- Fixes a sealed camera pod to the shaft that tilts it, and keeps rain out along the shaft.
- Datum: shaft axis at the outer face of the pod's wall; z points into the pod.
- Wall: 3 mm thick, with a 30 mm bore and four 4.5 mm holes on a 45 mm circle, at 45° to the key.
- Shaft: 20 mm, with a 6 × 4 × 12 round-ended key centred at z = 9.5. Retaining rings leave z = 0 to 19 for the hub; a washer covers its outer end.
- Seal: O-ring, 20 mm inside, 3 mm cord.
- A 5 mm pin, 22 mm from the axis and 90° from the key, passes the wall and meets the end stop.
- Peak torque is 7 N m, in either direction.
- 400 a year.

Everything here is concentric, so the hub is turned from 6061 bar, then broached for the key, drilled, tapped and anodised.

A 29.9 mm spigot centres it in the wall. The 56 mm flange lies against the wall's inner face and is 6 mm thick, enough for M4 threads and for the press fit of the stop pin. It is bedded on liquid gasket, and its screws go in with sealing threadlocker, as rain could otherwise pass the spigot and the tapped holes into the pod.

The torque puts 7 / 0.010 = 700 N on the key. Over its 6 mm of straight flank and about 1.5 mm of depth that is near 80 MPa, which the alloy carries. An M5 set screw opposite the key takes up the play that would otherwise show in the camera's aim. The 34 mm collar gives it 7 mm of thread.

The O-ring sits in a 25 mm recess at the outer end, squeezed from 3 to 2.5 mm. The keyway reaches 11.8 mm from the axis and the recess 12.5 mm, so the keyway doesn't break the sealing wall.

The ring has to be on the shaft before the key, so the recess slides over it. It stands 26 mm across there, and 26.2 mm if its cord is 0.1 mm over size. A 0.3 mm chamfer would give a mouth of only 25.6 mm, whose edge could nip the ring. So the mouth has a lead-in 1.2 mm long at 30° to the axis, which opens it to 26.4 mm and leaves 2.6 mm of straight bore for the ring to seal on.

CAD program (CadQuery, mm):

```python
"""Pod hub."""

import cadquery as cq

TIGHT = 0.03
KEYS = {20: (6, 4, 2.5)}  # DIN 6885, low form, by shaft: wide, high, depth of the seat

TILT_PIN = (5, 14)
TILT_PIN_R = 22
POD_WALL = 3
HUB_SCREWS = (22.5, 45, 360, 4)  # radius, first angle, sweep, count
HUB_SET_Z = 14
HUB_RECESS = (25, 3.8)
HUB_MOUTH = (26.4, 1.2)  # the recess's lead-in, at 30 degrees to the axis: it slides over the O-ring, 26 across on the shaft
# The turned outline as (diameter, z): up the outside, then down the bore
POD_HUB = [
    (28.9, 0),
    (29.9, 0.5),
    (29.9, POD_WALL),
    (55, POD_WALL),
    (56, POD_WALL + 0.5),
    (56, 8.5),
    (55, 9),
    (34, 9),
    (34, 18.5),
    (33, 19),
    (20.62, 19),
    (20.02, 18.7),
    (20.02, HUB_RECESS[1] + 0.3),
    (20.62, HUB_RECESS[1]),
    HUB_RECESS,
    (HUB_RECESS[0], HUB_MOUTH[1]),
    (HUB_MOUTH[0], 0),
]


def key_floor(d):
    return d / 2 - KEYS[d][2]


def hub_keyway(d):
    """How far a hub's keyway reaches from the axis."""
    return key_floor(d) + KEYS[d][1] + 0.3


hub = (
    cq.Workplane("XZ")
    .polyline([(d / 2, z) for d, z in POD_HUB])
    .close()
    .revolve(360, (0, 0, 0), (0, 1, 0))
)

keyway = cq.Workplane("XY").box(hub_keyway(20), KEYS[20][0], 19, centered=(False, True, False))

flange = cq.Workplane("XY", origin=(0, 0, POD_WALL))
screws = flange.polarArray(*HUB_SCREWS).circle(4 / 2).extrude(6)
tilt_pin = flange.center(0, TILT_PIN_R).circle((TILT_PIN[0] - TIGHT) / 2).extrude(6)

set_screw = cq.Workplane("YZ", origin=(0, 0, HUB_SET_Z)).circle(5 / 2).extrude(-20)

result = hub.cut(keyway).cut(screws).cut(tilt_pin).cut(set_screw)
```
